We need a seat between a small compression spring and the rounded tail of a lever, one at each end of the spring. That makes 80,000 a year.

The spring is 2.0 mm outside and 1.2 mm inside, and 4.6 mm long when solid. Measured along its axis, the two tails are 7.5 mm apart at rest and 5.57 mm when the levers are fully turned. The spring must not go solid between them.

Each tail is 0.8 mm thick and has a tip radius of 0.35 mm. It bears to one side, from 0.05 to 0.85 mm off the spring's axis, and rocks through 22.5°. The force rises from 2 to 14 N. Two flat walls 2.1 mm apart guide the spring, and the seat must slide between them. Sweat can get in.

The tail presses on one side only, so on a bare spring it would push on part of the end coil. A flat disc spreads the force over the whole coil. I make it 2.0 mm across, the same as the spring, which leaves 0.1 mm between the walls.

The disc is 0.2 mm thick. Two of them take 0.4 mm of the 5.57 mm left when the levers are turned, so the spring still has 5.17 mm and stays 0.57 mm from solid.

A spigot of 1.1 mm, 0.8 mm long, stands in the 1.2 mm bore and keeps the disc from sliding off as the tail rocks.

The two round steps suit cold heading in brass C260, and gilding protects them against sweat.

The part in CadQuery (millimetres):

```python
"""Spring cap."""

import cadquery as cq

COIL_D = 2
SEAT_T, SPIGOT_D, SPIGOT_L = 0.2, 1.1, 0.8  # the disc seats the spring's whole end coil, though the tail bears to one side of the axis


result = (
    cq.Workplane("XY")
    .circle(COIL_D / 2)
    .extrude(SEAT_T)
    .union(cq.Workplane("XY").circle(SPIGOT_D / 2).extrude(-SPIGOT_L))
)
```
